Design the uppermost tie between two tower legs of an outdoor field gantry. The legs are steel angles with 5 mm walls, lying in one plane that leans 30° from the vertical, and closing toward each other at 8.5° from the centreline. The tie is bolted to their inner faces with one M12 bolt in each leg, and the bolts are 1,138 mm apart. It keeps the legs at their distance and stops them from bowing. It is no ladder rung, but a fitter of 100 kg may still step on its middle. Twenty are needed a year, and they get no care after assembly.

The accidental step governs here, not the tie's own work. With 1 kN in the middle of 1,138 mm, the moment is 285 N m. As the tower leans, a 40 × 40 × 4 angle bends mostly about its weak axis, where its section modulus is about 1,160 mm³, so it sees some 240 MPa. In S355 that leaves a factor of nearly 1.5; S235 would be at its yield.

The bar is rolled angle, sawn square to 1,186 mm, which leaves 24 mm past each bolt. The 13.5 mm holes are 22 mm from the heel, 18 mm from the leg's edge. They are drilled in a jig, because their distance sets the splay of the tower. Square ends are enough although the legs converge, since one bolt at each end lets the leg take its angle. Hot-dip zinc covers the open section inside and out.

CAD program (FreeCAD, mm):

```python
"""Top rung."""

import math

import FreeCAD as App
import Part
from FreeCAD import Vector

LEG_SPLAY = 8.5
LEG_SPREAD = 660
RUNG = 40
RUNG_WALL = 4
RUNG_GAUGE = 22
RUNG_TAIL = 24
RUNGS = tuple(615 + 785 * k for k in range(4))
CLEAR = {3: 3.4, 4: 4.5, 5: 5.5, 6: 6.6, 8: 9, 10: 11, 12: 13.5, 14: 15.5, 16: 17.5}  # ISO 273 medium


def plain(points, d, depth):
    """Through holes."""
    return [Part.makeCylinder(d / 2, depth + 2, p - Vector(0, 0, 1)) for p in points]


def angle_bar(size, wall, start, end, holes):
    """Rolled angle along X, its heel on the axis."""
    outline = [(0, 0), (size, 0), (size, wall), (wall, wall), (wall, size), (0, size), (0, 0)]
    profile = Part.Face(Part.makePolygon([Vector(start, y, z) for y, z in outline]))
    bar = profile.extrude(Vector(end - start, 0, 0))
    return bar.cut(holes)


def leg_point(hand, along):
    return hand * (LEG_SPREAD - along * math.sin(math.radians(LEG_SPLAY))), -along * math.cos(math.radians(LEG_SPLAY))


def bolt_line(places, gauge, wall):
    return plain([Vector(x, gauge, 0) for x in places], CLEAR[12], wall)


def rung_bar(k):
    half = leg_point(1, RUNGS[k])[0]
    end = round(half) + RUNG_TAIL
    return RUNG, RUNG_WALL, -end, end, bolt_line((-half, half), RUNG_GAUGE, RUNG_WALL)


TOP_RUNG = rung_bar(0)


def make_top_rung():
    return angle_bar(*TOP_RUNG)


result = make_top_rung()
Part.show(result)
```
